The servo on the left of our indexing head needs a housing that keeps flood coolant out to IP65, in a 35 °C shop. Yearly volume is 1,200.

All in mm, outward from the body's left face, ahead of its rear face, and up from its base:

- Body: four 10-32 holes, 28 and 128 ahead, 8 and 128 up; a foam gasket, 1.4 when squeezed.
- Motor: 60 square, axis 76 ahead and 54 up, ending 140 out. Its leads leave the top at 89 up. Its mount is 83 across and reaches 32.5 out.
- Junction box on top: seat 134 up, four 10-32 screws on a 47 square centred 59.5 out and 78 ahead, with a 26 passage for plugs and wires.
- A 1/4-20 membrane vent, where coolant won't pool.

Stay above the base plane and within 190 out. The housing must be earthed through its fixing.

This is a deep cup, open towards the body. At 1,200 a year, dies costing tens of thousands of dollars would weigh heavily on each piece, so I sand cast it in A356, machine the seats and powder coat it.

The cup is 146 mm long and leaves about 2 mm behind the motor. Outside and core both taper 2°, so the side walls stay about 5 mm thick along their length. The roof is well above the motor, where the leads have to bend.

All four long corners are bevelled. That leaves about 8 mm from each flange screw's axis to the wall, enough for a 9.5 mm toothed washer, which bites through the coat and earths the casting. The flange is 10 mm thick and ends 1 mm above the base plane, so it can't lift the head off the table.

A raised pad, milled flat, seats the junction box round the 26 mm hole. The vent is tapped into the rear upper bevel, where coolant runs off.

CAD program (CadQuery, mm):

```python
"""Motor enclosure.

The origin is 1.4 out from the body's left face, 78 ahead of its rear face and level with its base.
-X points outward, -Y ahead and Z up.
"""

import cadquery as cq

# thread diameter, pitch, drill
UNF_10, UNC_1_4 = (4.83, 0.794, 4.1), (6.35, 1.27, 5.1)
CLEAR_10 = 5.5
LEFT = -66.5
STOCK, DRAFT = 2.5, 1
CASE_AT, CASE_L, CASE_WALL, CASE_DRAFT, CASE_FLANGE = cq.Vector(LEFT - 1.4, -78, 0), 146, 5, 2, 10
CASE = [(33, 2, 8), (57, 26, 8), (57, 108, 8), (33, 135, 8)]
CASE_ROOM = [(31, 7, 8), (52, 28, 8), (52, 106, 8), (34, 126, 8)]
CASE_RIM = [(57.5, 1, 4), (57.5, 134, 6)]
CASE_SCREWS = [(y, z) for y in (-50, 50) for z in (8, 128)]
PAD_Z, PAD_L, PAD_W, WIRE_HOLE_D = 134.2, 92, 64, 26
BOX_GAP = 0.85
VENT_AT, VENT_WAY = cq.Vector(-66, 48.5, 114), cq.Vector(0, -27, -24).normalized()
BOX_AT = cq.Vector(-126, CASE_AT.y, PAD_Z + BOX_GAP)
BOX_PITCH = 47
X, Z = cq.Vector(1, 0, 0), cq.Vector(0, 0, 1)


def corners(width, depth, at):
    return [at + cq.Vector(x, y, 0) for x in (-width / 2, width / 2) for y in (-depth / 2, depth / 2)]


# places, way, thread, length, depth
PAD_AT = cq.Vector(BOX_AT.x - CASE_AT.x, 0, PAD_Z)
PAD_TAP_DEPTH = 16
PAD_TAPS = (corners(BOX_PITCH, BOX_PITCH, PAD_AT), -Z, UNF_10, 14, PAD_TAP_DEPTH)
VENT_TAP = ([VENT_AT - VENT_WAY * 0.2], VENT_WAY, UNC_1_4, 8.5, 11)


def outline(points):
    """A sketch through corners (u, v, radius)."""
    path = [p[:2] for p in points]
    sketch = cq.Sketch().polygon(path + path[:1])
    for u, v, radius in points:
        sketch = sketch.vertices(cq.selectors.NearestToPointSelector((u, v, 0))).fillet(radius).reset()
    return sketch


def both_sides(half):
    return half + [(-u, v, r) for u, v, r in reversed(half)]


def drafted(points, x, length, angle):
    """An outline in the YZ plane at x, drawn along -X with draft."""
    plane = cq.Plane(origin=(x, 0, 0), xDir=(0, -1, 0), normal=(-1, 0, 0))
    return cq.Workplane(plane).placeSketch(outline(points)).extrude(length, taper=angle)


def turned(*points):
    """Revolves a half section through corners (diameter, z)."""
    section = [(d / 2, z) for d, z in points]
    return cq.Workplane("XZ").polyline(section).close().revolve(360, (0, 0, 0), (0, 1, 0))


def holes(body, places, way, d, depth):
    for place in places:
        plane = cq.Plane(origin=place, normal=way)
        body = body.cut(cq.Workplane(plane).circle(d / 2).extrude(depth))
    return body


def tapped(body, *taps):
    for places, way, (d, _, core), length, depth in taps:
        hole = turned((0, 0), (d, 0), (d, length), (core, length), (core, depth), (0, depth + 0.18 * core))
        for place in places:
            plane = cq.Plane(origin=place, normal=way)
            body = body.cut(cq.Workplane(obj=hole.val().moved(plane.location)))
    return body


def enclosure_blank():
    pad = [(PAD_W / 2 + 2, 124, 3), (PAD_W / 2 + 2, PAD_Z + 3.5, 3)]
    return (
        drafted(both_sides(CASE), 0, CASE_L, CASE_DRAFT)
        .faces("<X").edges().fillet(2.5)
        .union(drafted(both_sides(CASE_RIM), 0, CASE_FLANGE, CASE_DRAFT))
        .union(drafted(both_sides(pad), 0, PAD_L, DRAFT))
        .cut(drafted(both_sides(CASE_ROOM), STOCK, CASE_L - CASE_WALL + STOCK, CASE_DRAFT))
        .edges().filter(lambda e: abs(e.Center().x - (CASE_WALL - CASE_L)) < 0.1)
        .fillet(2.5)
    )


above_pad = cq.Workplane("XY", origin=(0, 0, PAD_Z)).box(400, 200, 20, centered=(True, True, False))
case = enclosure_blank().cut(above_pad)
case = holes(case, [PAD_AT], -Z, WIRE_HOLE_D, PAD_TAP_DEPTH)
case = tapped(case, PAD_TAPS, VENT_TAP)
case = holes(case, [cq.Vector(0, y, z) for y, z in CASE_SCREWS], -X, CLEAR_10, CASE_FLANGE)

result = case
```
